In a valve actuator's planetary stage this gear takes the motor's torque from a bronze worm wheel and gives it to three planets. With its lower end as zero, it turns freely on an 8 mm shaft in two bought bushes, 10 mm outside and 12 mm long, one at each end; the planets, 27 teeth of module 1 and 12 mm wide, start level with it on a 22.5 mm radius and run inside a 72-tooth ring that stands still, which must give 5:1; the wheel's hub, 26 mm across, has a 13 mm hexagon bore from 13 to 32 mm, must be driven without keys and must clear the planets, and a washer closes the stack at 32 mm. Peak torque is 32 Nm, in grease, and the yearly need is 3,000.

For 5:1 against a 72-tooth ring the gear needs 18 teeth, since 1 + 72/18 = 5. This also fits the centres: (18 + 27)/2 = 22.5 mm.

At 32 Nm each planet takes 32/0.009/3 = 1.2 kN on a module 1 tooth, so it is 42CrMo4, hobbed and then nitrided. The bore is ground afterwards for the two bushes.

The teeth are 13 mm long, 1 mm more than the planets. Their upper ends form the shoulder on which the worm wheel sits, clear of the planets.

Above them a hexagon, 12.95 mm across flats, drives the wheel over its whole 19 mm. Its corners lie on a 14.95 mm circle, inside the teeth's 15.5 mm root, so the hob runs out over it without touching. The wall is thinnest at the flats, at 1.5 mm. As a plain tube of 12.95 x 10 mm it sees 116 MPa in shear.

CAD program (FreeCAD, mm):

```python
"""Sun."""

import math
import FreeCAD as App
import Part
from FreeCAD import Vector

RUN = 0.05
PLANET_M = 1
SUN_N = 18
PLANET_W = 12
BACKLASH = 0.08  # of the module
SLEEVE_D = 10
SUN_HEX = 13
SUN_L = 32


def polar(r, angle, z=0):
    return Vector(r * math.cos(math.radians(angle)), r * math.sin(math.radians(angle)), z)


def teeth(module, count):
    """A 20 degree involute outline with a tooth on +x."""
    pitch, lash = module * count / 2, BACKLASH * module
    base = pitch * math.cos(math.radians(20))
    root, tip = pitch - 1.25 * module, pitch + module

    def roll(r):
        a = math.acos(min(base / r, 1))
        return math.degrees(math.tan(a) - a)

    def half(r):
        return math.degrees((math.pi * module / 2 - lash) / 2 / pitch) + roll(pitch) - roll(r)

    low, step = max(base, root), 360 / count
    flank = [low, (2 * low + tip) / 3, tip]
    edges = []
    for k in range(count):
        at = k * step
        if root < low:
            edges.append(Part.makeLine(polar(root, at - half(low)), polar(low, at - half(low))))
        edges.append(Part.Arc(*[polar(r, at - half(r)) for r in flank]).toShape())
        edges.append(Part.Arc(*[polar(tip, at + side * half(tip)) for side in (-1, 0, 1)]).toShape())
        edges.append(Part.Arc(*[polar(r, at + half(r)) for r in reversed(flank)]).toShape())
        if root < low:
            edges.append(Part.makeLine(polar(low, at + half(low)), polar(root, at + half(low))))
        edges.append(Part.Arc(*[polar(root, at + a) for a in (half(low), step / 2, step - half(low))]).toShape())
    return Part.Face(Part.Wire(edges))


gear = teeth(PLANET_M, SUN_N).extrude(Vector(0, 0, PLANET_W + 1))

corner = (SUN_HEX - RUN) / 2 / math.cos(math.radians(30))
outline = [polar(corner, 60 * k, PLANET_W + 1) for k in range(6)]
hexagon = Part.Face(Part.makePolygon(outline + outline[:1])).extrude(Vector(0, 0, SUN_L - PLANET_W - 1))

bore = Part.makeCylinder(SLEEVE_D / 2, SUN_L)

result = gear.fuse(hexagon).cut(bore).removeSplitter()
Part.show(result)
```
